A loom of loose wires 3.2 mm across, with flat plugs that need as wide a passage as possible, runs through a robot joint whose motor shaft spins round it at 3,000 rpm; a lining that turns with the joint's output must protect it and carry the output's angle to the rear. From the output face, the output ring has a recess 23 mm wide and 1.7 mm deep, then an 18 mm bore to 8 mm; the shaft's bore is 19 mm, from 10 to 67.1 mm; and a magnetic ring with a 17.55 mm bore belongs at 67.9 to 68.8 mm. A link is bolted flat on the output face, a circuit board begins at 70.8 mm, and the yearly need is 800.

The lining carries almost no load, so the space goes to the passage. I turn it from 6061-T6, which is light and doesn't disturb the magnetic ring. The outside is 17.95 mm, which leaves a bonding gap in the output ring and 0.5 mm all round to the spinning shaft. With a 15 mm bore the wall is still about 1.5 mm.

A flange 22.6 mm across and 1.5 mm thick lies in the output ring's recess. It sets the depth and ends 0.2 mm below the face, so the link never bears on it.

At the rear the outside steps down to 17.5 mm over the last 0.9 mm. The magnetic ring is bonded there against the step, flush with the tube's end and 2 mm from the board.

The wires bend where they leave the flange, so the bore's mouth has a 1.2 mm chamfer. The rear mouth is broken by 0.2 mm.

The part in FreeCAD (millimetres):

```python
"""Cable tube 20."""

import FreeCAD as App
import Part
from FreeCAD import Vector

BRAKE_LONG = 14
OUTPUT_RING = 0.9
BOND = 0.05

# A hollow joint drive. Its output face is z = 0, and the depths are measured back from there.
tube, tube_bore = 18, 15
race, cup, stack = 9.5, 19, 14
cup_from = race - 1.5
spline_end = cup_from + cup + 1.1
plate_end = spline_end + 1.5
stator_from = plate_end + 1.7
stator_to = stator_from + stack + 6
wall_from = stator_to + 0.5
wall_to = wall_from + 3
brake_to = wall_to + BRAKE_LONG


def broken(profile):
    """A turned profile of (diameter, z) or (diameter, z, chamfer), as corners in the XZ plane."""
    corners, out = [Vector(p[0] / 2, 0, p[1]) for p in profile], []
    for k, p in enumerate(profile):
        here, beside = corners[k], (corners[k - 1], corners[(k + 1) % len(corners)])
        out += [here + (other - here).normalize() * p[2] for other in beside] if len(p) > 2 else [here]
    return out


def half_section(profile):
    corners = broken(profile)
    return Part.Face(Part.makePolygon(corners + corners[:1]))


def cable_tube_profile():
    """It turns with the output, shields the cable and brings the output's angle to the board."""
    end = -brake_to
    return [
        (tube_bore, -0.2, 1.2),
        (tube + 4.6, -0.2),
        (tube + 4.6, -1.7),
        (tube - BOND, -1.7),
        (tube - BOND, end + OUTPUT_RING),
        (tube - 0.5, end + OUTPUT_RING),
        (tube - 0.5, end),
        (tube_bore, end, 0.2),
    ]


profile = cable_tube_profile()
result = half_section(profile).revolve(Vector(0, 0, 0), Vector(0, 0, 1), 360)
Part.show(result)
```
